Loads without studs, such as a toy crate, need a flat seat on a brick-built flat wagon that they can slide off, and it should look like part of a railway wagon's floor. This piece is that seat. It presses onto two studs of the plate below, 4.82 mm across, 1.7 mm high and 8 mm apart, which carry no moulding stubs. Other studs stand 8 mm from its centre line on either side, and 12 mm from its middle off either end, and must stay usable for system bricks. Two of these seats share a flat load of 10 N, so each takes 5 N. A child removes it by hand. Yearly need: 400,000, two for each wagon.

A flat load wants a top without studs, and two through slots, each 1.6 mm wide, make it read as slats. The body is 15.8 x 7.8 x 3.2 mm, so bricks fit on the studs beside it.

The slots leave two 1.5 mm side walls and a middle bar 1.6 mm wide and 1.2 mm thick. The side walls stand on the plate below and carry most of the load. If the bar took a third of the 5 N, it would bend with 1.7 x 12.8 / 8 / 0.384 = 7 N/mm², which is little for ABS.

A gripping pin between the studs would be 3.2 mm thick and would block the slots, so only the outer walls hold the studs, 4.8 mm apart. The grip is therefore light. The bar clears the studs by 0.3 mm, which is why they must be free of stubs.

It is moulded with a straight pull. Ribs in the cavity meet the core and form the slots, and the gate is on an end wall. Its stub must be cut flush, since a brick on the next stud stands only 0.2 mm from that wall.

The model, in CadQuery:

```python
"""Grille."""

import cadquery as cq

PITCH, PLATE_H, GAP = 8, 3.2, 0.2
SOCKET, ROOF = 4.8, 1.2  # room for a stud between the walls
DRAFT = 0.5
TILE_STUDS = (2, 1)
SLOT_W = 1.6


def span(studs):
    return studs * PITCH - GAP


def pocket(nx, ny):
    """Length and width of the room under a plate."""
    return (nx - 1) * PITCH + SOCKET, (ny - 1) * PITCH + SOCKET


nx, ny = TILE_STUDS
plate = cq.Workplane("XY").rect(span(nx), span(ny)).extrude(PLATE_H, taper=DRAFT)
underside = cq.Workplane("XY").rect(*pocket(nx, ny)).extrude(PLATE_H - ROOF)
slots = (
    cq.Workplane("XY")
    .workplane(offset=PLATE_H)
    .rarray(PITCH, SOCKET - SLOT_W, 1, 2)
    .rect(2 * PITCH, SLOT_W)
    .extrude(-ROOF)
)

result = plate.cut(underside).cut(slots)
```
